The base closes the feet of a 525 g toy robot, carries its running gear and is its bumper. x runs forward from the body seam, y sideways, z up from the floor.

- Soles: z = 6.5, from x = -49.8 to 68.2 and out to y = ±46.3 at the seam, from where the sides draw in by 0.7°. The two feet overlap, each reaching 3 mm past the middle; all their corners have radius 20, which leaves a notch between them at toe and heel. Pilots for 2.6 mm screws at x = 63.5 and -45, y = ±22.
- Gearbox: three ears at z = 39.2, at (-14, 1.7), (10, 27.2) and (36.6, -28), held by 2.6 mm screws.
- Steering turret: 46 mm across, turning and rocking slightly about x = 27.5, y = 0.
- Rear wheels: 17 mm across, 6 wide, at x = -27.5, y = ±38, on a 2 mm axle at z = 8.5 that is pushed in from the side.

The toy hits walls at 0.16 m/s, rocks on its narrow front wheels, and may be set down hard, with 52 N. Hard indoor floors. 100,000 a year.

So many seats at fixed places call for one moulding. ABS is tough enough for a bumper, and black hides scuffs.

It is a tray with a 1.8 mm floor under the soles and a 1.8 mm wall round them, 0.2 mm clear of the feet. The wall rises to z = 15.3 at toe and heel, where the toy hits things, and drops to 9.7 along the sides.

Three posts reach up to the gearbox. They are cored from below, so their walls cool evenly, with the screw pilots in their tops.

The turret has a 48 mm opening, stiffened by a ring 2.5 mm high. Each rear wheel runs in a slot between two lugs with 2.1 mm axle holes. The bumper has a wider hole in line, through which the axle is pushed; a slide on each side forms these holes.

Round each foot screw a skid ring reaches down to 1.3 mm above the floor. It catches the toy when it rocks and keeps the screw heads off the floor. Landing strength is to be tested.

The part in build123d (millimetres):

```python
"""Base."""

import math
from functools import cache
from build123d import *

FRONT, REAR = 0, 1  # a pair of sizes gives the front half's, then the rear half's; depths run from the seam
SIDES = (-1, 1)
WALL = 1.8
DRAFT = 0.7
CORE_DRAFT = 0.5
PLAY = 0.2
PILOT_D = 2.1
CLEAR_D = 2.9
SHAFT_D = 2
RUNNING = 0.1
RUNNING_D = SHAFT_D + RUNNING
SOLE_Z = 6.5
FOOT_DEPTH = (68.2, 49.8)
FOOT_INNER = -3
FOOT_OUTER = 46.3
FOOT_CORNER = 20
FOOT_BOSS = (63.5, 45)
FOOT_BOSS_Y = 22
BASE_Z, BUMPER_Z, BUMPER_DIP = 4.7, (9.7, 15.3), ((-26.2, -19.8), (41.4, 36))
SKID_D, SKID_Z = (5.6, 8.4), 1.3  # rings round the base screws, which catch the toy when it rocks
REAR_AXLE_X = -27.5
REAR_WHEEL_R = 8.5
REAR_WHEEL_Y = 38
REAR_WHEEL_WIDTH = 6
TURRET_X = 27.5
TURRET_R = 23
WELL_R, WELL_HEIGHT = 25.5, 2.5  # the base's ring round the turret
MOTOR_Z = 41
EAR_T = 1.8
POSTS = [(-14, 1.7), (10, 27.2), (36.6, -28)]


def tan(degrees):
    return math.tan(math.radians(degrees))


def between(x0, x1, y0, y1):
    """The corners of a rectangle."""
    (x0, x1), (y0, y1) = sorted((x0, x1)), sorted((y0, y1))
    return [(x0, y0), (x1, y0), (x1, y1), (x0, y1)]


def around(x, y, width, height):
    return between(x - width / 2, x + width / 2, y - height / 2, y + height / 2)


def shrunk(outline, inset):
    """A polygon with each side moved inward, running anticlockwise."""
    points = [Vector(*p) for p in outline]
    if sum(a.cross(b).Z for a, b in zip(points, points[1:] + points[:1])) < 0:
        points.reverse()
    moved = []
    for before, point, after in zip(points[-1:] + points, points, points[1:] + points[:1]):
        a, b = (Vector(0, 0, 1).cross(way.normalized()) for way in (point - before, after - point))
        moved.append(point + (a + b) * (inset / (1 + a.dot(b))))
    return [(p.X, p.Y) for p in moved]


def level(z, way=1):
    """A plane at height z that looks up or down; looking down, its y is reversed."""
    return Plane((0, 0, z), x_dir=(1, 0, 0), z_dir=(0, 0, way))


def pad(outline, height, on=Plane.XY, corner=0, edge=0, inset=0, draft=DRAFT):
    """A drafted block on a polygon, with round corners and a round top edge. With inset: the room inside it."""
    plan = Face(Wire.make_polygon(shrunk(outline, inset)))
    if corner > inset:
        plan = plan.fillet_2d(corner - inset, plan.vertices())
    block = Solid.extrude(plan, Z * (height - inset))
    if draft:
        block = block.draft(block.faces().sort_by(Axis.Z)[1:-1], Plane.XY, draft)
    if edge > inset:
        block = block.fillet(edge - inset, block.faces().sort_by(Axis.Z)[-1].edges())
    return on.location * block


def post(start, way, length, d, draft=0):
    """A round pin or hole that narrows by its draft along its way."""
    on = Plane(start, z_dir=way)
    return Solid.make_cone(d / 2, d / 2 - length * tan(draft), length, on) if draft else Solid.make_cylinder(d / 2, length, on)


def turned(profile, on=Plane.XY, arc=360):
    """A polygon of (radius, height) revolved about the plane's normal."""
    face = Face(Wire.make_polygon([(r, 0, z) for r, z in profile]))
    return on.location * Solid.revolve(face if arc == 360 else face.rotate(Axis.Z, -arc / 2), arc, Axis.Z)


def prism(outline, on, start, end):
    """A polygon drawn straight through, from start to end along the plane's normal."""
    return pad(outline, end - start, on.offset(start), draft=0)


def both_sides(*solids):
    return [*solids, *(s.mirror(Plane.XZ) for s in solids)]


def fused(*solids):
    with BuildPart() as whole:
        add(list(solids))
    return whole.part


Y = Vector(0, 1, 0)
Z = Vector(0, 0, 1)


def sole(grow):
    """One foot in plan."""
    (front, rear), slope = FOOT_DEPTH, tan(DRAFT)
    outer = [(-rear, FOOT_OUTER - rear * slope), (0, FOOT_OUTER), (front, FOOT_OUTER - front * slope)]
    plan = Face(Wire.make_polygon(shrunk(outer + [(front, FOOT_INNER + 0.5), (-rear, FOOT_INNER + 0.5)], -grow)))
    return plan.fillet_2d(FOOT_CORNER + grow, [v for v in plan.vertices() if abs(v.X) > 1])


def base_form(inset=0):
    """The tray under both feet. With inset: the room inside it."""
    with BuildPart() as tray:
        add(Solid.extrude(sole(PLAY + WALL - inset).translate(Z * (BASE_Z + inset)), Z * (BUMPER_Z[1] - BASE_Z)))
        draft(tray.faces().sort_by(Axis.Z)[1:-1], Plane.XY.offset(SOLE_Z), -1)
        if not inset:
            split(bisect_by=Plane.XY.offset(BUMPER_Z[1]), keep=Keep.BOTTOM)
            fillet(tray.faces().sort_by(Axis.Z)[0].edges(), 1)
    return fused(*both_sides(tray.part.solid()))


def bumper_dip():
    (x0, x1), (x3, x2) = BUMPER_DIP
    (low, high) = BUMPER_Z
    return prism([(x0 - (x1 - x0), 2 * high - low), (x1, low), (x2, low), (x3 + (x3 - x2), 2 * high - low)], Plane.XZ, -60, 60)


def axle_holes():
    inner = REAR_WHEEL_Y - REAR_WHEEL_WIDTH / 2 - 3
    return both_sides(turned([(0, inner), (RUNNING_D / 2, inner), (RUNNING_D / 2, FOOT_OUTER - 2), (1.3, FOOT_OUTER - 1.5), (1.3, 90), (0, 90)], Plane((REAR_AXLE_X, 0, REAR_WHEEL_R), z_dir=Y)))


def post_cores(grow=0):
    return [post((*at, BASE_Z), Z, MOTOR_Z - EAR_T - BASE_Z - 8.5, 4.4 + grow, 1.5) for at in POSTS]


BASE_SCREWS = [(x, s * FOOT_BOSS_Y) for x in (FOOT_BOSS[FRONT], -FOOT_BOSS[REAR]) for s in SIDES]


@cache
def make_base():
    """Only the bumper shows."""
    gap = REAR_WHEEL_WIDTH / 2 + 0.3
    with BuildPart() as base:
        add(base_form())
        add([base_form(WALL), bumper_dip()], mode=Mode.SUBTRACT)
        lugs = [pad(around(REAR_AXLE_X, REAR_WHEEL_Y + s * (gap + 0.9), 9, 1.8), 5, level(SOLE_Z), draft=1) for s in SIDES]
        posts = [post((*at, SOLE_Z), Z, MOTOR_Z - EAR_T - SOLE_Z, 6.8, 1.2) for at in POSTS]
        inner, outer = (d / 2 for d in SKID_D)
        skid = [(inner, BASE_Z), (inner + 0.1, SKID_Z), (outer - 0.4, SKID_Z), (outer - 0.1, SKID_Z + 0.4), (outer, BASE_Z)]
        add([turned(skid, Plane((*at, 0))) for at in BASE_SCREWS])
        add([*both_sides(*lugs), *posts, post((TURRET_X, 0, SOLE_Z), Z, WELL_HEIGHT, 2 * WELL_R, 1)])
        holes = [post((TURRET_X, 0, BASE_Z), Z, 6, 2 * TURRET_R + 2, -1), *axle_holes(), *post_cores()]
        holes += both_sides(prism(around(REAR_AXLE_X, REAR_WHEEL_Y, 2 * REAR_WHEEL_R + 1.4, 2 * gap), Plane.XY, 0, SOLE_Z + 1))
        holes += [post((*at, MOTOR_Z - EAR_T), -Z, 7, PILOT_D, CORE_DRAFT) for at in POSTS] + [post((*at, BASE_Z), Z, WALL, CLEAR_D) for at in BASE_SCREWS]
        add(holes, mode=Mode.SUBTRACT)
    return base.part


result = make_base()
```
